Warm air from a computer must leave a robot's chest through the slots in its left flank, and must not drift back inside. This piece joins fan and slots.

Measure x from the robot's middle, f forward from the front face of the torso plate, and h from the fan's centre.

- Fan: 40 mm square, 10 thick, blowing outward. Its outer face lies at x = 72, its centre at f = 27. Two of its screw holes lie 16 mm up and across from the centre, on one diagonal.
- Torso plate: M3 threads at x = 87, h = 25 and at x = 92, h = 85. Two M5 screw heads, 8.5 mm across, stand 5 mm proud of it at x = 113, h = 65 and at x = 89, h = 124.5.
- Slots: three rows of ten, each slot 3.2 mm wide and 9.2 long, at f = 29, 34 and 39, from h = -19 to 113, in a chest shell 3 mm thick whose form you are given.

The fan moves 17 m³/h at most. There is no load beyond the fan's 14 g and the jolts of walking. 20 a year.

The open edges must follow a curved shell, so the duct is printed in PA12. They stop 0.6 mm short of the shell, free of rattle when the shell goes on. Bare, they would leave 250 mm² open along some 410 mm of edge, against 820 mm² in the slots, and nearly a quarter of the air would drift back inside. So a strip of soft self-adhesive foam, 2 mm wide and 1.5 thick, is stuck along all the open edges; the shell squeezes it to 0.6.

It is a box with 2 mm walls, open toward the shell, from h = -24 to 122, so it covers every slot. Its back stands on two round feet 6 mm high, which carry the M3 screws to the plate and keep the back 1 mm clear of the M5 heads.

Round the fan the inner wall is 7 mm thick. The fan's 16 mm tapping screws pass 10 mm of fan and so have 6 mm left to bite, which a 2 mm wall couldn't give. Above the fan the wall steps back to 2 mm. The air hole is 37 mm across, just inside the fan's square. Nobody sees the piece, so it isn't painted.

The model, in FreeCAD:

```python
"""Air duct left.

x runs as in the brief. y runs toward the robot's back, so f = -44 - y; z runs up, and h = z - 100.
"""

import math

import FreeCAD as App
import Part
from FreeCAD import Vector

WALL = 2  # thickness of the duct's walls
FAR = 400  # beyond any piece
CHEST = (
    (0, -70, 70, -72, 78, 3),
    (9, -83, 83, -88, 92, 3.4),
    (30, -94, 94, -98, 101, 3.6),
    (57, -105, 105, -103, 104, 3.6),
    (102, -119, 119, -105, 106, 3.5),
    (146, -128, 128, -105, 106, 3.4),
    (191, -130, 130, -102, 106, 3.3),
    (232, -125, 125, -95, 104, 3.2),
    (257, -116, 116, -83, 95, 3.1),
    (277, -101, 101, -61, 72, 2.9),
    (288, -78, 78, -38, 42, 2.6),
)  # rows are z, x0, x1, y0, y1, n


def spline(points, start, end):
    """A cubic spline through points at parameters 0, 1, 2..., with the given derivatives at its ends."""
    second, last_but_one = points[0] + start * (1 / 3), points[-1] - end * (1 / 3)
    inner = [p * 12 for p in points[1:-1]]
    inner[0] = inner[0] - second * 3
    inner[-1] = inner[-1] - last_but_one * 3
    diagonal = [7] + [8] * (len(inner) - 2) + [7]
    for k in range(1, len(inner)):
        factor = 2 / diagonal[k - 1]
        diagonal[k] -= 2 * factor
        inner[k] = inner[k] - inner[k - 1] * factor
    inner[-1] = inner[-1] * (1 / diagonal[-1])
    for k in range(len(inner) - 2, -1, -1):
        inner[k] = (inner[k] - inner[k + 1] * 2) * (1 / diagonal[k])
    poles = [points[0], second, *inner, last_but_one, points[-1]]
    knots = [float(k) for k in range(len(points))]
    curve = Part.BSplineCurve()
    curve.buildFromPolesMultsKnots(poles, [4] + [1] * (len(points) - 2) + [4], knots, False, 3)
    return curve.toShape()


def station(z, x0, x1, y0, y1, n, mid):
    """The outline across Z at z, widest at y = mid. n: 2 an ellipse, 3 full, 6 nearly square."""
    x, half, edges = (x0 + x1) / 2, (x1 - x0) / 2, []
    turns = [k * math.pi / 400 for k in range(401)]
    rise = [abs(math.sin(t)) ** (2 / n) if 0 < k < 400 else 0 for k, t in enumerate(turns)]
    wide = [math.copysign(abs(math.cos(t)) ** (2 / n), math.cos(t)) for t in turns]
    for high in (y1 - mid, y0 - mid):
        fine = [Vector(x + half * w, mid + high * r, z) for w, r in zip(wide, rise)]
        run = [0]
        for a, b in zip(fine, fine[1:]):
            run.append(run[-1] + (b - a).Length)
        points, i = [fine[0]], 0
        for k in range(1, 14):
            s = run[-1] * k / 14
            while run[i + 1] <= s:
                i += 1
            points.append(fine[i] + (fine[i + 1] - fine[i]) * ((s - run[i]) / (run[i + 1] - run[i])))
        points.append(fine[-1])
        way = Vector(0, math.copysign(run[-1] / 14, high), 0)
        edges.append(spline(points, way, way * -1))
    return Part.Wire(edges)


def even(rows):
    """Rows at even steps, on curves that pass through the given ones and never overshoot them."""
    steps = [math.hypot(b[0] - a[0], max(abs(v - u) for u, v in zip(a[1:5], b[1:5]))) for a, b in zip(rows, rows[1:])]
    rates = [[(v - u) / h for u, v in zip(a, b)] for a, b, h in zip(rows, rows[1:], steps)]
    between = [[2 * p * q / (p + q) if p * q > 0 else 0 for p, q in zip(a, b)] for a, b in zip(rates, rates[1:])]
    slopes, out, count = [rates[0], *between, rates[-1]], [], min(max(round(sum(steps) / 14), 12), 36)
    for i in range(count):
        s, k = i * sum(steps) / (count - 1), 0
        while k < len(steps) - 1 and s > steps[k]:
            s, k = s - steps[k], k + 1
        t, h = s / steps[k], steps[k]
        blend = (1 + 2 * t) * (1 - t) ** 2, t * t * (3 - 2 * t), t * (1 - t) ** 2 * h, t * t * (t - 1) * h
        out.append([sum(w * v for w, v in zip(blend, four)) for four in zip(rows[k], rows[k + 1], slopes[k], slopes[k + 1])])
    return out


def body(rows, wall):
    """The room inside a smooth solid through rows, with walls of the given thickness, shut flat at both ends."""
    inside = []
    for k, r in enumerate(rows):
        a, b = rows[max(k - 1, 0)], rows[min(k + 1, len(rows) - 1)]
        i = [wall * min(math.hypot(1, (b[j] - a[j]) / (b[0] - a[0])), 3) for j in range(1, 5)]
        inside.append([r[0], r[1] + i[0], r[2] - i[1], r[3] + i[2], r[4] - i[3], r[5], (r[3] + r[4]) / 2])
    inside[0][0] += wall
    inside[-1][0] -= wall
    return Part.makeLoft([station(*r) for r in even(inside)], True, False, False, 8)


def holes(axis, diameter, points, start, end):
    """Cylinders between two places on an axis: points are y, z across "x"; x, z across "y"."""
    if axis == "x":
        return [Part.makeCylinder(diameter / 2, end - start, Vector(start, u, v), Vector(1, 0, 0)) for u, v in points]
    return [Part.makeCylinder(diameter / 2, end - start, Vector(u, start, v), Vector(0, 1, 0)) for u, v in points]


TORSO_HALF, TORSO_PLATE = 40, 4  # inner face and thickness of the front and rear plates
TORSO_FACE = TORSO_HALF + TORSO_PLATE
COMPUTER_Z = 100
FAN, FAN_AT = (40, 10), (72, -71, COMPUTER_Z)  # one at each end of the vision computer's fins
DUCT_Y, DUCT_Z, BULKHEAD = -50, (76, 222), 7
FAN_SCREWS = tuple((FAN_AT[1] + d, FAN_AT[2] - d) for d in (-16, 16))
FAN_SCREW_LENGTH, FAN_SCREW_PITCH, FAN_SCREW_CORE = 16, 1.1, 2.3  # thread-forming, for plastics
DUCT_SCREWS = ((87, 125), (92, 185))
DUCT_SCREW_CLEARANCE = 3.4
CHEST_WALL = 3


def make_air_duct():
    """Walls a flank's slots off from the chest: air comes in on the right, runs along the computer's fins and leaves on the left."""
    x, (low, high) = FAN_AT[0], DUCT_Z
    duct = body(CHEST, CHEST_WALL + 0.6)  # a foam strip on the open edges fills the 0.6 to the shell
    duct = duct.common(Part.makeBox(150 - x, DUCT_Y + FAR, high - low, Vector(x, -FAR, low)))

    room = (x + BULKHEAD, low + WALL), (150, low + WALL), (150, high - WALL), (x + WALL, high - WALL), (x + WALL, 130), (x + BULKHEAD, 124)
    back = DUCT_Y - WALL
    outline = Part.makePolygon([Vector(u, back, v) for u, v in room + room[:1]])
    duct = duct.cut(Part.Face(outline).extrude(Vector(0, -FAR - back, 0)))

    duct = duct.multiFuse(holes("y", 9, DUCT_SCREWS, DUCT_Y, -TORSO_FACE)).removeSplitter()

    # The tap goes one and a half pitches past the screw's tip.
    depth = math.ceil(2 * (FAN_SCREW_LENGTH - FAN[1] + 1.5 * FAN_SCREW_PITCH)) / 2
    cuts = holes("x", FAN[0] - 3, [FAN_AT[1:]], x, x + BULKHEAD)
    cuts += holes("y", DUCT_SCREW_CLEARANCE, DUCT_SCREWS, back, -TORSO_FACE + 0.1)
    cuts += holes("x", FAN_SCREW_CORE, FAN_SCREWS, x - 0.1, x + depth + 2 * FAN_SCREW_PITCH)
    for cut in cuts:
        duct = duct.cut(cut)
    return duct


result = make_air_duct()
Part.show(result)
```
